A turning robot spindle is covered by a bellows that must not turn with it. At the spindle's top end (height zero, up positive) a thin 40 x 52 x 7 mm bearing sits from -7.5 to -0.5; design the part that joins its outer ring to the bellows. The bellows' cuff is 1.5 mm thick with a 70 mm bore. A clamp closes round it from -6.5 to +1.5, and the clamp's top 2 mm should grip bare metal, 70 mm across. Above turns a cap with a groove in its underside, from 43 to 56 mm across and roofed at +4.5, inside a skirt that ends at +2.3. The robot is hosed from all sides, and no water may stand on the bearing. Bearing drag is 15 N mm. 400 a year.

Load is next to nothing, so the shape is settled by water and by a bearing that is easily pinched. It is a plain turned ring of 6061, 70 mm across for cuff and clamp.

The bearing goes into a 52.03 mm seat and is bonded. A press fit would use up a thin bearing's play, and the adhesive also seals the joint. A lip, 48 mm inside, covers the outer 2 mm of the bearing's top face and stops it at the right height.

Against water, a collar 54 mm across stands up into the cap's groove to +3.8. It overlaps the skirt by 1.5 mm, with 1 mm of air at the side and 0.7 mm above, so the two never touch. Water that runs off the cap drips outside the collar onto the ring's flat top at +1.5, and would have to climb 2.3 mm to reach the bearing. A hose drives it higher than that: a jet that strikes the 0.8 mm slot under the skirt gets over the collar, and the well above the bearing, 2.5 mm wide and 4.3 mm deep, has no drain. So the collar by itself keeps off running water, but not a jet. The well is therefore packed to the collar's rim with water-resistant grease, about 1.5 ml, which leaves water no room to stand; the drag that this adds is still to be measured. The grease goes in after the bearing is bonded into the ring and before the cap closes over the well, and is kept off the bearing's bore, so that the cap's seat stays clean. The lower outer corner is chamfered by 1 mm, so that the cuff slides on.

CAD program (build123d, mm):

```python
"""Top bellows ring, drawn upside down: z = 0 is the spindle's top end, and z points down."""

import math
from build123d import *

def outline(corners, plane=Plane.XY):
    """A face through corners (x, y), or (x, y, radius) where one is rounded."""
    edges, ends = [], []
    for before, here, after in zip(corners[-1:] + corners[:-1], corners, corners[1:] + corners[:1]):
        at = Vector(here[:2])
        if len(here) == 2 or not here[2]:
            ends.append((at, None, at))
            continue
        a, b = (Vector(before[:2]) - at).normalized(), (Vector(after[:2]) - at).normalized()
        half = math.radians(a.get_angle(b)) / 2
        run = here[2] / math.tan(half)
        ends.append((at + a * run, at + (a + b).normalized() * (here[2] / math.sin(half) - here[2]), at + b * run))
    for (start, mid, end), following in zip(ends, ends[1:] + ends[:1]):
        if mid is not None:
            edges.append(Edge.make_three_point_arc(start, mid, end))
        if (following[0] - end).length > 1e-6:
            edges.append(Edge.make_line(end, following[0]))
    return plane * Face(Wire(edges))


def spun(profile, x=0, seam=0):
    """A solid of revolution from corners (r, z) about the upright axis at x."""
    return Pos(x, 0, 0) * Rot(0, 0, seam) * Solid.revolve(outline(profile, Plane.XZ), 360, Axis.Z)


SWIVEL, SWIVEL_Z = (40, 52, 7), 0.5  # the bearing that keeps the bellows from turning
RING_COLLAR = (54, -3.8)  # the well inside it is packed to the rim with water-resistant grease before the cap goes on
SWIVEL_D = 70
CLAMP_Z = -1.5
SWIVEL_SEAT = SWIVEL[1] / 2 + 0.015  # H7 and bonded: a press fit would take up the thin bearing's play
SWIVEL_LIP = SWIVEL[1] / 2 - 2
SWIVEL_PROFILE = [(SWIVEL_LIP, CLAMP_Z), (SWIVEL_D / 2, CLAMP_Z), (SWIVEL_D / 2, 7), (SWIVEL_D / 2 - 1, 8), (SWIVEL[1] / 2 + 0.3, 8), (SWIVEL_SEAT, 7.7), (SWIVEL_SEAT, SWIVEL_Z), (SWIVEL_LIP, SWIVEL_Z)]
TOP_SWIVEL_PROFILE = [(SWIVEL_LIP, RING_COLLAR[1]), (RING_COLLAR[0] / 2, RING_COLLAR[1]), (RING_COLLAR[0] / 2, CLAMP_Z), *SWIVEL_PROFILE[1:]]

with BuildPart() as swivel:
    add(spun(TOP_SWIVEL_PROFILE))

result = swivel.part
```
